Small block that carries the spindle of a guide roller under a bracket arm, on a robot that works outdoors. Two of this hand per robot, 600 a year.

Put the origin on the roller's axis at the block's underside, x outward, z up. The spindle comes from below with an M8 stud, 11 long, and a 15 mm collar. The bracket's arm is 10 thick, centred on y = 0, and runs from z = 23 to 36, with a cross hole for an M5 screw at x = 11.5, z = 29.5. A belt drive runs on the +y side, so tools reach only from -y.

An M6 screw along x at z = 16 comes through a lug on the bracket. At one end of the robot it draws the block against the lug, at x = 18; at the other, where the arm's cross hole is a slot 8 mm longer along x, it shifts the block up to 4 mm either way before everything is clamped.

The roller pushes outward with 340 N, 18 below the block.

Two threads in a small block carry the whole roller, and one of them is used for setting, in the wet. I mill it from 303 stainless, whose threads last better than aluminium ones.

The base is 35 long and 20 wide, wider than the spindle's collar all round. An M8 thread, 13 deep, takes the 11 mm stud with 2 to spare, so the collar seats before the stud bottoms.

Above z = 23 the block is cut away to a step that bears up against the arm's underside. Only a 5 mm cheek remains, on the -y side, flat against the arm. A 5.5 hole through it takes the M5 cross screw, whose head is then on the side that a key can reach.

The heel is a flat face at x = 18, square to the push, with an M6 thread 8.5 deep at z = 16. It serves the drawing screw at one end and the setting screw at the other. Toward the frame the block slopes down to a 2 mm toe.

The model, in CadQuery:

```python
"""Mirrored guide shoe."""

import math
import cadquery as cq

CLEAR = {3: 3.4, 4: 4.5, 5: 5.5, 6: 6.6, 8: 9}
PITCH = {3: 0.5, 4: 0.7, 5: 0.8, 6: 1, 8: 1.25}
GUIDE_X = 605
STUD_D = 8
STUD_L = 11
SHOE_Z, SHOE_TOE, SHOE_HEEL, SHOE_CREST, SHOE_H, SHOE_W = 1, -17, 18, 6, 35, 20
HANGER_T = 10
HANGER_FOOT = 24
HANGER_ARM = 13
JACK_Z = 17
JACK_IN = 7
SHOE_SCREW_X = 616.5
SHOE_SCREW_Z = HANGER_FOOT + HANGER_ARM / 2


def drill_depth(size, depth):
    return depth + 3 * PITCH[size]


def blind_thread(size, depth):
    """A tapped hole down from z = 0, with the tap drill's run-on and point."""
    core, floor = (size - PITCH[size]) / 2, drill_depth(size, depth)
    return (
        cq.Workplane("XZ")
        .polyline([(0, 0), (0, -floor - core * math.tan(math.radians(31))), (core, -floor), (core, -depth), (size / 2, -depth), (size / 2, 0)])
        .close()
        .revolve(360, (0, 0, 0), (0, 1, 0))
    )


SHOE_OUTLINE = [(SHOE_TOE, 0), (SHOE_HEEL, 0), (SHOE_HEEL, SHOE_H), (SHOE_CREST, SHOE_H), (SHOE_TOE, 2)]
SHOE_FLOOR, SHOE_THREAD_L, JACK_THREAD_L = HANGER_FOOT - SHOE_Z, STUD_L + 2, JACK_IN + 1.5


def make_guide_shoe():
    """Its step lies under the bracket's arm, and its cheek on +y is bolted to the arm's side. Origin: the spindle's axis on its underside."""
    step = (
        cq.Workplane("XY")
        .box(2 * SHOE_H, SHOE_W, SHOE_H, centered=(True, False, False))
        .translate((0, HANGER_T / 2 - SHOE_W, SHOE_FLOOR))
    )
    screw = (
        cq.Workplane("XZ", origin=(SHOE_SCREW_X - GUIDE_X, 0, SHOE_SCREW_Z - SHOE_Z))
        .circle(CLEAR[5] / 2)
        .extrude(-SHOE_W)
    )
    stud = blind_thread(STUD_D, SHOE_THREAD_L).rotate((0, 0, 0), (1, 0, 0), 180)
    jack = (
        blind_thread(6, JACK_THREAD_L)
        .rotate((0, 0, 0), (0, 1, 0), 90)
        .translate((SHOE_HEEL, 0, JACK_Z - SHOE_Z))
    )
    return (
        cq.Workplane("XZ")
        .polyline(SHOE_OUTLINE)
        .close()
        .extrude(SHOE_W / 2, both=True)
        .cut(step)
        .cut(screw)
        .cut(stud)
        .cut(jack)
    )


result = make_guide_shoe().mirror("XZ")
```
